Two of these beams, 400 a year, squeeze the top yoke of a transformer core between them, press its three coils down and carry the 3,200 kg active part when it is lifted, in oil at up to 100 C. Each lies against a liner 1,180 x 160 mm; along the beam from its middle, level M16 studs pass at mid-height at ±232.5, in tubes of 21, and bare at ±630, and an earth braid's M12 bolt at 690. All upright axes lie 36 from the liner: above, M20 hangers with 40 mm springs at ±595, M12 stay bolts at ±660 and ±700 and an earth strip's M8 screw at ±300; below, M16 tie rods at ±232.5 and ±680, and M12 jack screws 90 to either side of 0 and ±465; each hanger lifts 7.9 kN through a nut 30 across flats.

A channel suits this beam: its back presses the yoke, and its two flanges take the upright rods. It is S235, 160 x 65 x 10. Rolled channel of 160 x 65 has a back of only 7.5 and sloping flanges, on which the nuts would bear askew; so the beam is welded from three flats 10 thick, sawn to 1,440, then straightened and drilled in a jig. The seams go through the full thickness; they are ground flush outside, and inside stand out 6 at most, as the hanger nut's corners come within 8.7 of the back.

- **Beam:** if the inner tie rods carried all the weight, 7.9 kN at a lever of 362 would give 2.9 kN m, under 30 MPa even through the holes there.
- **Flange:** this decides the thickness. The hanger's nut pulls 26 from the back's inner face; spread at 45 degrees over 82, 7,900 x 26 x 6 / (82 x 10²) is 150 MPa. An 8 mm flange would reach yield.
- **Width:** the hanger's spring ends 56 from the liner, so 65 carries it fully.

The upper flange has clearance holes for hangers and stays, and M8 threads at ±300. The lower has four holes for tie rods and six M12 threads, so the jack screws push directly from the beam. In the back, the inner stud holes are 22, to pass the insulating tubes; the end ones are 18.

The part in CadQuery (millimetres):

```python
"""Upper clamp, drawn upside down: the flange at +z is the lower one, which faces the coils. The back lies against the liner at x = 0."""

import cadquery as cq

CLEAR = {5: 5.5, 6: 6.6, 8: 9, 10: 11, 12: 14, 16: 18, 20: 22}
CORE_STEPS = ((250, 35), (230, 60), (200, 83), (170, 98), (130, 112), (90, 121))
CORE_X = CORE_STEPS[-1][1]
LIMB_PITCH = 465
LIMB_YS = (-LIMB_PITCH, 0, LIMB_PITCH)
CLAMP_H, CLAMP_W, CLAMP_T, CLAMP_L, LINER_T = 160, 65, 10, 1440, 3
CLAMP_X = CORE_X + LINER_T
ROD_X = 160
HANGER_Y = 595
TIE_ROD_YS = (-680, -LIMB_PITCH / 2, LIMB_PITCH / 2, 680)
YOKE_STUD_YS = (-630, -LIMB_PITCH / 2, LIMB_PITCH / 2, 630)
YOKE_HOLE = 22
STAY_Y = 680
STAY_BOLT_PITCH = 40
BRAID_Y = 690
EARTH_STRIP_Y = 300
BLOCK_Y = 90
SIDES = (-1, 1)


def channel(h, w, t, length, lower=(), upper=(), web=()):
    """A channel along y, its back on x = 0 and its flanges toward +x. Flange holes are (x, y, d), web holes (y, d)."""
    part = (
        cq.Workplane("XZ")
        .polyline([
            (0, -h / 2), (w, -h / 2), (w, -h / 2 + t), (t, -h / 2 + t),
            (t, h / 2 - t), (w, h / 2 - t), (w, h / 2), (0, h / 2),
        ])
        .close()
        .extrude(length / 2, both=True)
    )
    for z, holes in ((-h / 2, lower), (h / 2 - t, upper)):
        for x, y, d in holes:
            part = part.cut(cq.Workplane("XY", origin=(x, y, z)).circle(d / 2).extrude(t))
    for y, d in web:
        part = part.cut(cq.Workplane("YZ", origin=(0, y, 0)).circle(d / 2).extrude(t))
    return part


UPPER_CLAMP_HOLES = [(s * HANGER_Y, CLEAR[20]) for s in SIDES] + [(s * STAY_Y + t * STAY_BOLT_PITCH / 2, CLEAR[12]) for s in SIDES for t in SIDES]
UPPER_CLAMP_THREADS = [(s * EARTH_STRIP_Y, 8) for s in SIDES]
JACK_THREADS = [(y + s * BLOCK_Y, 12) for y in LIMB_YS for s in SIDES]
TIE_ROD_HOLES = [(y, CLEAR[16]) for y in TIE_ROD_YS]
CLAMP_WEB_HOLES = [(y, YOKE_HOLE if abs(y) < LIMB_PITCH else CLEAR[16]) for y in YOKE_STUD_YS]
UPPER_WEB_HOLES = [*CLAMP_WEB_HOLES, (BRAID_Y, CLEAR[12])]
outer_holes = UPPER_CLAMP_HOLES + UPPER_CLAMP_THREADS
inner_holes = TIE_ROD_HOLES + JACK_THREADS
web_holes = UPPER_WEB_HOLES

lower, upper = [[(ROD_X - CLAMP_X, y, d) for y, d in holes] for holes in (outer_holes, inner_holes)]

result = channel(CLAMP_H, CLAMP_W, CLAMP_T, CLAMP_L, lower, upper, web_holes)
```
